Design the piece that ties a toothed belt to a sliding bar in a bag sealer. The belt is a GT2, 2 mm pitch and 6 mm wide, and is pressed in edgewise at assembly. Take the belt's pitch line and the bar's working face as datum. Behind the belt the bar has a cheek, 0.5 mm from the pitch line. On the toothed side stands a boss, its axis parallel to the belt and 4.9 mm from the pitch line. It is 4.5 mm across at its top, which lies 16 mm along from the face, and 4.9 mm at its foot, and it is cored for a 2.2 mm thread-forming screw. The bar's floor lies 3.4 mm from the belt's centre line. The belt pulls with 49 N in normal use and 98 N in a jam, in both directions. Each sealer has two bars, so 120,000 a year.

Friction alone would let the belt creep, so the clip grips by shape. Seven teeth at 2 mm pitch stand between the belt's own. In a jam each takes 98 / 7 = 14 N, and over a root of 0.9 x 6 mm that is 2.6 MPa in shear.

The teeth stand on a plate 1.4 mm thick, which fills the space between the belt's tooth tips and the boss. The boss backs the plate, so the teeth cannot climb out. At the end the plate turns into a 3 mm head that lies on the boss's top and takes the screw.

I mould it in acetal, which is tough enough for such small teeth and fills them cleanly. The mould parts at the tooth roots, and a side pin forms the 2.5 mm screw hole.

CAD program (CadQuery, mm):

```python
"""Belt clip. Its seven teeth stand between the belt's, 2 apart as on a GT2 pulley; it is screwed to the bar. The belt's pitch line runs along Z."""

import cadquery as cq

WALL = 3
LEAST_DRAFT = 0.55
SIDE_VIEW, END_VIEW = "XZ", "YZ"  # sketches in (x, z), drawn toward -Y; sketches in (y, z), drawn toward +X
TINY = (2.2, 1.7, 2.5, 4.6)
BELT_PITCH = 2
BELT_W = 6
JAW_L = 16
CLIP_SCREW_AT = 4.9

half = BELT_W / 2 + 0.2
tooth = (
    cq.Workplane(SIDE_VIEW)
    .polyline([(0.3, -0.3), (1.1, -0.45), (1.1, 0.45), (0.3, 0.3)])
    .close()
    .extrude(half - 0.2, both=True)
)
plate = (
    cq.Workplane(END_VIEW, origin=(1, 0, 0.5))
    .rect(2 * half, JAW_L + WALL - 0.5, centered=(True, False))
    .extrude(2.4 - 1)
)
lug = (
    cq.Workplane(END_VIEW, origin=(1, 0, JAW_L + WALL / 2))
    .rect(2 * half, WALL)
    .extrude(CLIP_SCREW_AT + 2.6 - 1, taper=LEAST_DRAFT)
)
screw_hole = (
    cq.Workplane("XY", origin=(CLIP_SCREW_AT, 0, JAW_L - 1))
    .circle(TINY[2] / 2)
    .extrude(WALL + 2)
)

clip = plate.union(lug)
for k in range(7):
    clip = clip.union(tooth.translate((0, 0, 1.5 + k * BELT_PITCH)))
clip = clip.cut(screw_hole)

result = clip
```
